The back of a card cage is closed by a panel that comes off only for repair. It needs a rail along its lower edge and the same rail, turned over, along its upper edge. Take y forward from the panel's inner face, z up from the cage's lower edge and x from the middle.

The panel is 2.66 mm thick and starts at z = 2. Its 2.8 mm holes are at x = ±63.5 and ±190.5, z = 5.025. M2.5 screws reach 4.9 mm past its inner face. With connectors it weighs about 0.6 kg (0.5 of sheet, 0.1 of connectors).

The side plates stand 431.8 mm apart. Each has a 4.5 mm screw hole at y = 16, z = 5.8, and bosses 3.4 mm wide and 1.5 high at y = 10 and 22, to stop the rail turning.

A perforated cover, 1.21 mm thick, has its underside at z = 1 and its edge at y = 19.5.

The rail is part of the earth path, 0.1 ohm at most in all. We build 600 a year.

This rail holds a panel that is seldom removed, so the M2.5 threads can be cut straight into the aluminium. Four go through a 4 mm wall, which gives 4/0.45 = 8.9 pitches of thread, ample for a panel of 6 N. Behind the wall a 2.5 mm slot leaves room for the screw ends, which stand 0.9 mm through.

A lip 1.8 mm high reaches under the panel with 0.2 mm of clearance, so the panel can rest on it while the screws go in.

The section is constant, so I extrude it in 6063-T6 and saw it to 431.8 mm. Three ports are open to one side and need no closed core in the die. At each end the middle port is tapped M4, 13 mm deep, and the outer two are opened to 3.5 mm for the side plate's bosses.

The cover slides into a groove 1.5 mm high and 3 mm deep, and engages 2.5 mm.

The rail is anodised, but its threads stay bare to carry the earth current.

The model, in OpenSCAD:

```openscad
// Rear rail.

$fn = 96;

HP = 5.08;
HEIGHT = 177;
RAIL_L = 431.8;
SHEET = 2.66;
SCREW_ROWS = 166.95;
ROW_Z = (HEIGHT - SCREW_ROWS) / 2;
RAIL_H = (HEIGHT - 156.45) / 2;
M25 = 2.5;
M4 = 4;
RAIL_W = 25.5;
LIP_H = 1.8;
RAIL_R = 0.4;
REAR_SKIN = 22;
MOUTH_DEPTH = 6.5;
PORT_Y = 16;
PORT_Z = 5.8;
PORT_D = 3.3;
PORT_OPEN = 60;
PORT_THREAD = 13;
BOSS_YS = [10, 22];
SEAT_D = 3.5;
SEAT_DEPTH = 2.5;
GROOVE_Z = 1;
GROOVE_W = 1.5;
GROOVE_DEPTH = 3;
NUT_WALL = 4;
REAR_XS = [for (k = [0:3]) (k - 1.5) * 25 * HP];
eps = 0.01;

module rect(u0, u1, v0, v1) {
    translate([u0, v0]) square([u1 - u0, v1 - v0]);
}

module screw_ports() {
    reach = RAIL_H - PORT_Z + eps;
    spread = reach * tan(PORT_OPEN / 2);
    for (y = concat([PORT_Y], BOSS_YS))
        translate([y, PORT_Z]) {
            circle(d = PORT_D);
            polygon([[0, 0], [spread, reach], [-spread, reach]]);
        }
}

// Rounds the outer corners, then the inner ones
module round_corners(r) {
    offset(r = -r) offset(delta = r)
        offset(r = r) offset(delta = -r)
            children();
}

module outer_rail_section() {
    round_corners(RAIL_R)
        difference() {
            union() {
                rect(0, RAIL_W, GROOVE_Z + GROOVE_W, RAIL_H);
                rect(0, REAR_SKIN - GROOVE_DEPTH, 0, RAIL_H);
                rect(0, REAR_SKIN, 0, GROOVE_Z);
                rect(-SHEET, eps, 0, LIP_H);
            }
            rect(NUT_WALL, MOUTH_DEPTH, GROOVE_Z + GROOVE_W, RAIL_H + eps);
            screw_ports();
        }
}

// Bore along x, centred on the end face so that it reaches depth into the rail
module end_hole(y, d, depth) {
    translate([0, y, PORT_Z])
        rotate([0, 90, 0])
            cylinder(d = d, h = 2 * depth, center = true);
}

module rail() {
    difference() {
        rotate([90, 0, 90])
            linear_extrude(RAIL_L, center = true)
                outer_rail_section();
        for (side = [-1, 1])
            translate([side * RAIL_L / 2, 0, 0]) {
                end_hole(PORT_Y, M4, PORT_THREAD);
                for (y = BOSS_YS)
                    end_hole(y, SEAT_D, SEAT_DEPTH);
            }
    }
}

difference() {
    rail();
    for (x = REAR_XS)
        translate([x, NUT_WALL + eps, ROW_Z])
            rotate([90, 0, 0])
                cylinder(d = M25, h = NUT_WALL + 2 * eps);
}
```
